A laboratory heater needs the plate that warms its 240 g, 72 × 48 mm aluminium tube block from 25 to 100 °C within 15 minutes on 48 W, some 16 W of it lost. In mm from the plate's centre, M3 screws at (-20.25, 8.25) and (20.25, -8.25) pull the block onto its top, entering 4.5, inside a sponge seal of 73 × 49 bore and 3.5 width, and M3 screws at (±44, ±21) hold it on posts; underneath go an 80 × 54 heating foil with an open 52 × 23 middle, a cut-out on M3 screws at (±12, 0) and a sensor with an M3 stud at (21, 0), all entering at most 4.5. Spilt water or 70% ethanol inside the seal must not get through, the block may be pressed down with 30 N, the case leaves 106 × 60 mm, and 4,000 plates are needed a year.

The foil leaves the middle unheated, so the plate must spread the heat without adding much to the warm-up. In aluminium, 97 × 56 × 9 mm weighs about 130 g. With the block that takes 0.37 kg × 900 J/kg K × 75 K = 25 kJ, or 13 minutes at the 32 W left after losses.

It is sawn from flat bar, faced on both sides so that block and foil lie flat, drilled, tapped and anodised. The 56 mm depth matches the seal. The 97 mm length puts the four 3.4 mm through holes outside the seal, 2.3 mm clear of it.

All five threads inside the seal are blind. Their drillings are 7.6 mm deep at full width, and the point of a 118° drill goes 0.75 mm further. That leaves 0.65 mm of metal, so a spill finds no way through, and 6.8 mm of thread lets the screws tighten before they bottom.

Pressed with 30 N in the middle of the 88 mm span, the plate sees 660 N mm / 756 mm³ = 0.9 MPa.

The part in build123d (millimetres):

```python
"""Heat plate."""

from build123d import *

PITCH_X, PITCH_Y = 13.5, 16.5  # of the block's tube wells; its screws stand midway between wells
BLOCK_SCREWS = [(-1.5 * PITCH_X, PITCH_Y / 2), (1.5 * PITCH_X, -PITCH_Y / 2)]
PLATE, PLATE_THREAD, PLATE_DRILL = (97, 56, 9), 6.8, 7.6
PLATE_SCREWS = [(x, y) for x in (-44, 44) for y in (-21, 21)]
CUTOUT_SCREWS, SENSOR_AT = [(-12, 0), (12, 0)], (21, 0)
CLEAR_M3 = 3.4
UP = (Align.CENTER, Align.CENTER, Align.MIN)
DOWN = (Align.CENTER, Align.CENTER, Align.MAX)
FLIP = (180, 0, 0)

with BuildPart() as plate:
    Box(*PLATE, align=UP)
    with Locations(*PLATE_SCREWS):
        Cylinder(CLEAR_M3 / 2, PLATE[2], align=UP, mode=Mode.SUBTRACT)
    # M3, blind inside the gasket so that no spill gets through
    with Locations(*[(x, y, PLATE[2]) for x, y in BLOCK_SCREWS], *[Location((x, y, 0), FLIP) for x, y in (*CUTOUT_SCREWS, SENSOR_AT)]):
        Cylinder(1.5, PLATE_THREAD, align=DOWN, mode=Mode.SUBTRACT)
        Cylinder(1.25, PLATE_DRILL, align=DOWN, mode=Mode.SUBTRACT)

result = plate.part
```
